- Keeps rug fringes and cords out of the suction mouth of a floor robot while its roller turns.
- Datum: the floor under the body's centre; y to the rear, z up.
- The mouth is open from y 11.5 to y 46. The roller's axis is at y 29, z 20.
- In the wire's plane the roller has slits 2.6 mm wide in its flaps, down to a radius of 13.8 mm, and gaps of about 1.6 mm between bristles.
- The frame has an upright hole of 1.32 mm at y 9.6, ending at z 10, and a groove behind the mouth from y 47.2 to y 51.5, with its roof at z 10.2. A silicone lip 1 mm thick, pressed up by a plate, closes the groove from below.
- Stay at least 3 mm above the floor.
- A caught cord pulls with up to 10 N.
- Wet dirt. 120,000 a year.

The wire has to run through a turning brush, so the gaps set its thickness: 1.2 mm passes between the bristles and leaves 0.7 mm on each side in the flaps' slits.

Under the mouth it runs straight at z 4.2, its lower side 3.6 mm above the floor. The slits' bottom comes down to z 6.2, which leaves 1.4 mm. Behind the roller's axis it climbs at 45° into the groove at z 9.6, where the plate traps it, with the lip in between. The front end goes up through the hole and is bent over behind it, so no screw or glue is needed.

With 10 N in the middle of the 38 mm span from hole to groove, resting freely at both ends, 95 N·mm on 0.17 mm³ gives about 560 MPa. That calls for hard-drawn wire. Stainless 304 also stands the wet dirt. All bends have a 1.8 mm centre-line radius, so one forming tool does the three lower ones. The hook is bent in the frame, as a bent end doesn't pass the hole.

The model, in CadQuery:

```python
"""Guard wire. x 0 is the wire's own plane, not the body's centre; y and z count from the datum."""

import cadquery as cq

WIRE_D = 1.2
WIRE_BEND = 1.8
WIRE_PATH = [(9.6, 10), (9.6, 4.2), (38.6, 4.2), (44, 9.6), (51.3, 9.6)]  # y, z
WIRE_HOOK = [(11.9, 11.6), (9.6, 11.6)]  # bent over inside the guard
corners = WIRE_HOOK + WIRE_PATH[1:]

path = cq.Wire.makePolygon([cq.Vector(0, y, z) for y, z in corners]).fillet(WIRE_BEND)

wire = (
    cq.Workplane("XZ", origin=(0, *corners[0]))
    .circle(WIRE_D / 2)
    .sweep(cq.Workplane(obj=path))
)

result = wire
```
